An electric welding clamp has two service ports: one for grease in its nose, one for a release key in its rear cap. The same plug closes both.

- Port: plain 6 mm hole through a 3 mm aluminium wall.
- Behind the wall: a space at least 7 mm across and 5 mm deep is free.
- In front: nothing stands within 9 mm of the port's axis.
- Keeps out spatter, dust and splashes, and keeps lithium grease in.
- Goes in by thumb and comes out by hand, many times, without a separate fastener.
- 4,000 a year.

One soft moulding can seal and hold itself, so I use TPE. It must be an oil-resistant grade, as the common styrene-based ones swell and soften in the grease's mineral oil. The stem is 6.2 mm in the 6 mm hole, and that squeeze is the seal. Just behind the 3 mm wall it swells to 6.7 mm, a barb that springs out and keeps the plug in.

The stem is hollow, with a wall of about 1.4 mm, so the barb can fold inward as it passes the port. The same softness lets it strip from the mould without a slide. Behind the barb the stem tapers to 5.4 mm to find the hole, and it ends 6 mm from the face.

The head is 14 mm across and 1.5 mm high, with a bevelled rim. It covers the hole's edge, stays inside the 9 mm radius and gives a fingernail something to lift.

The part in CadQuery (millimetres):

```python
"""Nose plug. Its stem is tight in the port, and its barb springs out behind the wall."""

import cadquery as cq

PORT_D, PORT_WALL = 6, 3  # grease port in the nose, and port for the release key in the end cap
PLUG_D, PLUG_HEAD_H, PLUG_L, PLUG_WALL, PLUG_BARB, PLUG_SQUEEZE = 14, 1.5, 6, 1.2, 0.35, 0.2


def section(*points):
    """Half the section of a turned piece, through (diameter, z)."""
    return cq.Workplane("XZ").polyline([(d / 2, z) for d, z in points]).close()


stem, barb, hollow = PORT_D + PLUG_SQUEEZE, PORT_D + 2 * PLUG_BARB, PORT_D - 2 * PLUG_WALL
plug = (
    section((0, PLUG_HEAD_H), (PLUG_D - 3, PLUG_HEAD_H), (PLUG_D - 0.1, 0.7), (PLUG_D, 0), (stem, 0), (stem, -PORT_WALL), (barb, -PORT_WALL - PLUG_BARB),
            (PORT_D - 0.6, -PLUG_L), (hollow, -PLUG_L), (hollow - 0.2, 0), (0, 0))
    .revolve(360, (0, 0, 0), (0, 1, 0))
    .edges(cq.selectors.RadiusNthSelector(0))
    .fillet(0.4)
)

result = plug
```
